A fan's head rides on a steel tube, 22.12 to 22.24 mm over its coat, that slides out of a plastic column; this piece guides the tube and closes the column's top. Heights are from the column's rim. The column is 41 mm across there; its bore is 36 mm, narrowing to 35.1 at 40.5 mm down. At its lowest the head rests on this piece at +10.5 mm, and at full height a stop on the tube meets it at -52.5 mm, with up to 50 N by hand. At the rear, a latch 6 mm wide turns on a 3 mm cross pin held in the column, at -12.5 mm and 16 mm from the axis, and needs an opening from -6.5 to -38.5 mm. The column's wall is slotted there from the rim down to -38.5 mm, 11.6 mm wide at the rim and 10.7 at the slot's foot. A brake shoe, 11 x 6 mm, reaches the tube at +5 mm. The tube brings a tilting moment of up to 6 N m, when the fan is pushed over. 200,000 a year.

Tilting is what matters, so the sleeve uses the whole 63 mm between the two stops: 6 N m / 0.063 m puts about 95 N on each end. The bore is 22.45 mm, which leaves 0.21 to 0.33 mm of play on the coated tube.

Moulding it in ABS brings a problem. Draft of 0.65 degrees opens a 63 mm bore by 1.4 mm, and the tube would be guided at one end only. Five strips of the bore are therefore formed by fingers from the other mould half and taper the opposite way. The strips guide the tube at the bottom, the lands between them at the top.

A rib stands behind each strip and fits the column's bore with 0.04 mm of clearance, which passes the load to the column; only the last 12 mm hang free below that bore. The ribs keep clear of the rear, where a slide forms the windows for latch and shoe. Two ears beside the latch take its pin, which thus also keeps the collar in the column.

CAD program (FreeCAD, mm):

```python
"""Collar. z = 0 is the floor and the column's rim is at z = 338.5; +y is the rear."""

import FreeCAD as App
import Part
from FreeCAD import Vector
from math import radians, tan

WALL = 2.5
COLUMN_TOP = 338.5
COLUMN_TOP_R = 20.5
COLLAR_TOP = 349
SLEEVE_Z = 286
COLLAR_SEAT_R = 18
COLLAR_RIBS = (50, 130, 200, 270, 340)
COLLAR_FIT = 0.45
TUBE_D = 22
LATCH_HOLE_Z = 306
LATCH_Y = 16
LATCH_Z = 326
LATCH_W = 6
LATCH_PIN = 3
BUTTON_Z = 343.5
SHOE_W = 11
SHOE_H = 6


def turned(*corners):
    """A section (r, z), revolved about z."""
    points = [Vector(r, 0, z) for r, z in corners]
    section = Part.Face(Part.makePolygon(points + points[:1]))
    return section.revolve(Vector(0, 0, 0), Vector(0, 0, 1), 360)


def peg(d, z0, z1, draft=0.65):
    """A round boss or hole, d across at z0, that narrows by its draft toward z1."""
    return turned((0, z0), (d / 2, z0), (d / 2 - abs(z1 - z0) * tan(radians(draft)), z1), (0, z1))


def rectangle(length, width, z):
    """A rectangular wire, centred on z."""
    x, y = length / 2, width / 2
    return Part.makePolygon(
        [Vector(-x, -y, z), Vector(x, -y, z), Vector(x, y, z), Vector(-x, y, z), Vector(-x, -y, z)]
    )


def rib(length, width, z0, z1, draft=0.65):
    """A rib or pocket, length x width at z0, that narrows by its draft toward z1."""
    less = 2 * abs(z1 - z0) * tan(radians(draft))
    return Part.makeLoft(
        [rectangle(length, width, z0), rectangle(length - less, width - less, z1)], True, True
    )


def spun(body, angle):
    """The body turned about z."""
    return body.rotated(Vector(0, 0, 0), Vector(0, 0, 1), angle)


def around(body, r):
    """The body at radius r, once at each angle of the collar's ribs."""
    return Part.makeCompound([spun(body.translated(Vector(r, 0, 0)), angle) for angle in COLLAR_RIBS])


def to_back(body, z):
    """The body turned to point along +y, at height z."""
    return body.rotated(Vector(0, 0, 0), Vector(1, 0, 0), -90).translated(Vector(0, 0, z))


LATCH_LOW, LATCH_HIGH = LATCH_HOLE_Z - 6, LATCH_Z + 6
COLLAR_BORE = TUBE_D + COLLAR_FIT + 2 * (COLLAR_TOP - SLEEVE_Z) * tan(radians(0.65))  # at its wide end
SEAM = COLLAR_RIBS[3]  # the seams of the sleeve and its bore vanish in the front rib and strip


def collar_strips():
    """Five strips of the collar's bore, whose draft runs the other way: they guide the tube at the bottom, and the lands between them at the top."""
    return around(rib(5, 6, COLLAR_TOP, SLEEVE_Z), TUBE_D / 2 - 0.5)


def collar_bore():
    strips = collar_strips()
    reverse = peg(COLLAR_BORE, COLLAR_TOP, SLEEVE_Z).common(strips)
    return (
        spun(peg(COLLAR_BORE, SLEEVE_Z, COLLAR_TOP), SEAM)
        .cut(strips)
        .fuse(peg(TUBE_D, SLEEVE_Z, COLLAR_TOP, draft=0))
        .fuse(reverse)
    )


def shoe_window():
    """The collar's window for the brake shoe and the latch spring."""
    return to_back(rib(SHOE_W + 0.45, SHOE_H + 0.35, COLUMN_TOP_R + 1, 9), BUTTON_Z)


sleeve, roof = TUBE_D / 2 + 3, COLLAR_TOP - WALL

# ribs that centre it in the column, each behind one strip of the bore
spider = around(rib(8, 2.6, roof, SLEEVE_Z, draft=0.55), 16).common(
    turned(
        (0, SLEEVE_Z),
        (COLLAR_SEAT_R - 0.64, SLEEVE_Z),
        (COLLAR_SEAT_R - 0.04, COLUMN_TOP),
        (COLLAR_SEAT_R + 1, COLUMN_TOP),
        (COLLAR_SEAT_R + 1, roof),
        (0, roof),
    )
)

collar = turned(
    (0, COLLAR_TOP),
    (COLUMN_TOP_R - 0.2, COLLAR_TOP),
    (COLUMN_TOP_R, COLUMN_TOP + 0.4),
    (COLUMN_TOP_R - 0.4, COLUMN_TOP),
    (COLLAR_SEAT_R + 0.2, COLUMN_TOP),
    (COLLAR_SEAT_R, roof),
    (sleeve + 0.8, roof),
    (sleeve, SLEEVE_Z),
    (0, SLEEVE_Z),
)
top_edges = [edge for edge in collar.Edges if edge.BoundBox.ZMin > COLLAR_TOP - 0.01]
collar = spun(collar.makeFillet(1.5, top_edges), SEAM).fuse(spider)

# the latch's ears
ear = rib(2.4, 7.2, roof, LATCH_Z - 6)
for side in (-1, 1):
    collar = collar.fuse(ear.translated(Vector(side * (LATCH_W + 2.7) / 2, LATCH_Y - 0.4, 0)))

collar = collar.cut(collar_bore())

# the latch's window; the sleeve is a closed ring below it
collar = collar.cut(
    to_back(rib(LATCH_W + 0.9, LATCH_HIGH - LATCH_LOW, COLUMN_TOP_R, 9), (LATCH_LOW + LATCH_HIGH) / 2)
)

latch_pin = Part.makeCylinder(
    LATCH_PIN / 2 + 0.05,
    LATCH_W + 7,
    Vector(-(LATCH_W + 7) / 2, LATCH_Y, LATCH_Z),
    Vector(1, 0, 0),
)
collar = collar.cut(latch_pin).cut(shoe_window())

result = collar.removeSplitter()
Part.show(result)
```
